A sewer camera head has a spare electrical socket on its top for an auxiliary module. Most crews run without one, and this part then keeps the contacts dry.

From the socket's centre, on the head's flat top:
- Socket: it lies 1.7 mm below the surface in a 15 mm bore.
- Threads: two M4, shared with the module, at 7.9 mm behind and 12.8 mm to the left, and at 7.9 mm ahead and 12.8 mm to the right.
- Flat: 39 mm wide. An edge chamfer begins 14.5 mm ahead, and the arm moves from 16 mm behind.
- 1 bar of water outside; knocks and scraping from pipe walls.
- Taken off and refitted often, with a hex key.
- 250 a year.

Pressure is a small load here: 1 bar on the sealed circle, 17 mm across, gives 23 N, and it pushes the cap onto its seat. A plastic will do. Acetal takes up little water, stands scraping and needs no coating. For 250 a year it is milled from sheet, since a mould would cost more than it saves.

The cap is 26.2 × 37.8 mm and 5 mm thick, which covers both screws and stays within the flat's 39 mm width. A 1.8 mm chamfer and 4 mm corners let it slide past obstacles.

On the underside an O-ring groove, 2 mm wide and 1.15 mm deep, runs at 8.5 mm radius, just outside the socket's bore. A recess 12 mm across and 1.5 mm deep leaves room over the contacts.

Two button-head screws sit in counterbores 1.9 mm deep, with 3.1 mm of acetal under their heads. The sealing face is milled first, so that groove and face are true to each other.

The part in CadQuery (millimetres):

```python
"""Port cap."""

import cadquery as cq

NEAR, FAR = -1, 1
SIDES = (NEAR, FAR)
CLEARANCE = {2.5: 2.9, 3: 3.4, 4: 4.5}
FACE_GROOVE_W = 2
FACE_GROOVE_DEEP = 1.15
INSERT_D = 12
CAP_L, CAP_HALF, CAP_T, CAP_BOW, CAP_R, CAP_CHAMFER = 26.2, 18.9, 5, 0.8, 4, 1.8
CAP_SCREW, CAP_BORE, CAP_BORE_DEEP = (7.9, 12.8), 8, 1.9  # two M4 on a diagonal, as the auxiliary module has them
CAP_SEAL_R, CAP_ROOM = 8.5, 1.5
CAP_SCREWS = [(-side * CAP_SCREW[0], side * CAP_SCREW[1]) for side in SIDES]


def cap_outline():
    end = CAP_L / 2 - CAP_BOW
    return (
        cq.Workplane("XY")
        .moveTo(-end, -CAP_HALF)
        .lineTo(end, -CAP_HALF)
        .threePointArc((CAP_L / 2, 0), (end, CAP_HALF))
        .lineTo(-end, CAP_HALF)
        .threePointArc((-CAP_L / 2, 0), (-end, -CAP_HALF))
        .close()
    )


groove = (
    cq.Workplane("XY")
    .circle(CAP_SEAL_R + FACE_GROOVE_W / 2)
    .circle(CAP_SEAL_R - FACE_GROOVE_W / 2)
    .extrude(FACE_GROOVE_DEEP)
)
room = cq.Workplane("XY").circle(INSERT_D / 2).extrude(CAP_ROOM)

cap = (
    cap_outline()
    .extrude(CAP_T)
    .edges("|Z")
    .fillet(CAP_R)
    .faces(">Z")
    .chamfer(CAP_CHAMFER)
    .faces(">Z")
    .workplane(origin=(0, 0, 0))
    .pushPoints(CAP_SCREWS)
    .cboreHole(CLEARANCE[4], CAP_BORE, CAP_BORE_DEEP)
    .cut(groove)
    .cut(room)
)

result = cap
```
